A free-running rear wheel on a survey rover must stay on its fixed 10 mm axle, yet come off with one hex key. From the outer face of the wheel's bearing, whose inner ring is 15.1 mm and outer ring 26 mm across, the axle runs on for 15 mm; it has a side pocket 6.2 mm wide, centred at 8 mm, with a flat floor 3 mm from the axle's centre. The retainer we need takes at most one wheel's share of the weight, 66 N, as side thrust, sits outdoors, and is made six times a year.

One M6 set screw does the job if its tip stands in the pocket: the thrust is then held by the screw's body, not by friction. The screw is 12 mm long and starts 3 mm from the centre, so a 30 mm outside diameter leaves it flush, with nothing to catch grass. It also gives the screw 10 mm of thread, which suits aluminium.

The body is 12 mm long with the thread in its middle. A nose of 14 mm diameter and 2 mm length faces the bearing. It touches only the 15.1 mm inner ring, and the 30 mm body stays 2 mm away from the turning outer ring. Nose and body end at 14 mm, so 1 mm of axle shows.

It is a round part with one cross hole, so it is turned from 6061-T6 bar, then drilled and tapped. The alloy's own oxide protects it, and a 1 mm chamfer breaks the outer edge.

The model, in build123d:

```python
"""Collar."""

from build123d import *

AXLE_D = 10
AXLE_SHOULDER = 14
COLLAR_D, COLLAR_L, COLLAR_NOSE = 30, 12, 2
UP = (Align.CENTER, Align.CENTER, Align.MIN)
X = Vector(1, 0, 0)
Z = Vector(0, 0, 1)


def at(origin, z=Z, x=None):
    return Plane(origin=origin, x_dir=x, z_dir=z).location


def turned(*outline):
    """A solid of revolution about z, from (radius, z) corners."""
    with BuildPart() as part:
        with BuildSketch(Plane.XZ):
            Polygon(*outline, align=None)
        revolve(axis=Axis.Z)
    return part.part


top, bore = COLLAR_NOSE + COLLAR_L, AXLE_D / 2
with BuildPart() as collar:
    add(turned((bore, 0), (AXLE_SHOULDER / 2, 0), (AXLE_SHOULDER / 2, COLLAR_NOSE), (COLLAR_D / 2, COLLAR_NOSE), (COLLAR_D / 2, top - 1), (COLLAR_D / 2 - 1, top), (bore, top)))
    with Locations(at((0, 0, COLLAR_NOSE + COLLAR_L / 2), X)):
        Cylinder(3, COLLAR_D / 2, align=UP, mode=Mode.SUBTRACT)

result = collar.part
```
